- Joins a robot's forearm tube to its cast elbow, so that the two can be taken apart. 400 a year.
- Datum: the elbow's end face, with z along the forearm toward the tube.
- Elbow side: a Ø76 socket, 16.5 mm deep. Sixteen countersunk M4 × 12 screws come in radially at z = −8, evenly spaced. Between two of them is a 4.02 mm slot for a Ø4 dowel that fixes the angle.
- Tube side: an aluminium tube, Ø90 outside and Ø82 inside, joined for good. Its end has a hole for a Ø2 × 8 pin at radius 43, in line with the slot.
- Power and bus cores run through the middle and need at least Ø50.
- Load: 170 N m of bending at the seam.
- Welding shop, 5 to 40 °C.

Two different joints meet here: one that opens and one that never does. I turn the collar from thick 6061 tube, so both diameters come from the same axis.

The spigot is Ø75.9 and 16 mm long. Its wall is 7 mm, which gives the radial M4 screws their thread and leaves a Ø62 bore for the cores. Under 170 N m the worst screw carries 4 × 170 / (3 × 16 × 0.038) = 373 N, by friction.

On the other side a plug, 25 mm long, is bonded into the tube with a 0.15 mm glue line. The bond sees 170,000 / (π × 40.85² × 25) = 1.3 N/mm² of shear. The plug's wall is only 3 mm, since the tube around it carries the load onward.

Between them a 4 mm rim, Ø90 like the tube, stops both parts. The Ø2 pin is pressed into this rim and holds the angle while the glue cures.

The part in CadQuery (millimetres):

```python
"""Root collar."""

import cadquery as cq

LEAD = 0.5  # lead-in chamfer of seats and spigots
WIDE_PLAY = 0.05
PRESS = 0.01
SPIGOT_WALL = 7  # under the radial screws

# the seam between elbow and forearm, which bears 170 N m of bending
r = 45  # housing
wall = 5
band = 16
spigot = 16
radial = (4, 12, 16)  # screws under the band: thread, length, count
pin = 4  # the seam's dowel
radial_z = band / 2  # the radial screws, below the socket's face
bore_r = r - wall
socket_r = bore_r - 2

TUBE_R, TUBE_T, COLLAR_RIM, COLLAR_PLUG, COLLAR_BOND = 45, 4, 4, 25, 0.15  # wall, plug and its glue line
TUBE_PIN = (2, 8)


def radial_hole(d, angle):
    """A hole through the spigot's wall, from its outside inward."""
    return (
        cq.Workplane("YZ", origin=(socket_r, 0, -radial_z))
        .circle(d / 2)
        .extrude(-(SPIGOT_WALL + 1))
        .rotate((0, 0, 0), (0, 0, 1), angle)
    )


plug, end = TUBE_R - TUBE_T - COLLAR_BOND, COLLAR_RIM + COLLAR_PLUG
inner_r, outer_r = socket_r - SPIGOT_WALL, socket_r - WIDE_PLAY

collar = (
    cq.Workplane("XZ")
    .polyline([
        (inner_r, -spigot + LEAD),
        (inner_r + LEAD, -spigot),
        (outer_r - LEAD, -spigot),
        (outer_r, -spigot + LEAD),
        (outer_r, 0),
        (TUBE_R - LEAD, 0),
        (TUBE_R, LEAD),
        (TUBE_R, COLLAR_RIM - LEAD),
        (TUBE_R - LEAD, COLLAR_RIM),
        (plug, COLLAR_RIM),
        (plug, end - 1),
        (plug - 1, end),
        (plug - 3, end),
        (plug - 3, COLLAR_RIM + 4),
        (inner_r, 2),
    ])
    .close()
    .revolve(360, (0, 0), (0, 1))
)

# the threads of the radial screws and the dowel's seat
for k in range(radial[2]):
    collar = collar.cut(radial_hole(radial[0], (k + 0.5) * 360 / radial[2]))
collar = collar.cut(radial_hole(pin - 2 * PRESS, 0))

collar = collar.cut(
    cq.Workplane("XY")
    .center(TUBE_R - TUBE_T / 2, 0)
    .circle(TUBE_PIN[0] / 2 - PRESS)
    .extrude(COLLAR_RIM)
)

result = collar
```
